The tail drive of our helium dolphin stands on the flat rear end of the hull, which is a disc of thin film, 296 mm across, with 120 to 510 Pa behind it. The drive's frame has narrow feet that would dent and peel the film. I want a base between the two.

Measured from the centre of the disc:

- The frame's feet form a flat cross, 6 mm wide. Its middle lies 17 mm below the centre, and no part of it reaches beyond a radius of 42 mm.
- A trim weight of 19 × 11.5 × 3 mm stands upright on the same base, 20 mm to the left and 20 mm up.
- Four spokes of 3 mm pass outward over the base, their axes 8 mm behind the film.

A stalled servo rocks the frame with 0.52 N·m; the spokes take most of that. The base sits 1.3 m behind the balance point, so each gram there costs another at the nose. We build 30 a year.

The base only has to spread load, so it should be wide and thin. It is a shallow cup, vacuum formed from polystyrene sheet with a 0.25 mm wall.

- The floor is 96 mm across, and flat to a radius of nearly 47 mm. All feet and the trim weight stand on flat ground, and about 6,900 mm² is glued to the film.
- At 510 Pa the gas presses on that area with 3.5 N. The film round the cup bulges and pulls on its edge too: out to a radius of about 92 mm, the crown of the bulge, it hangs on the cup, which adds 19,700 mm² × 510 Pa = 10 N. The floor passes these 13.5 N to the frame's cross.
- A rim 4 mm high keeps the thin floor from curling at its edge, where peeling would start. It stays more than 2 mm under the spokes.
- The rim flares by 2 mm over its height, so the cup leaves its tool freely. The 2 mm radius at the foot leaves no sharp edge against the film.

It weighs about 8,600 mm² × 0.25 mm × 1.05 mg/mm³ = 2.3 g. In sintered nylon, with a 0.9 mm wall, it would weigh over 7 g.

The part in FreeCAD (millimetres):

```python
"""Tail cup."""

import math
import FreeCAD as App
import Part
from FreeCAD import Vector

FORMED = 0.25  # wall of the cup
CUP_R = 48
CUP_RIM = 4
CUP_FLARE = 2


def cup_body(inset, high):
    lean = CUP_FLARE / CUP_RIM
    foot = CUP_R + inset * (lean - math.hypot(1, lean))
    body = Part.makeCone(foot, foot + lean * (high - inset), high - inset, Vector(0, 0, inset))
    foot_edge = [e for e in body.Edges if abs(e.CenterOfMass.z - inset) < 1e-3]
    return body.makeFillet(2 - inset, foot_edge)


result = cup_body(0, CUP_RIM).cut(cup_body(FORMED, CUP_RIM + 1))
Part.show(result)
```
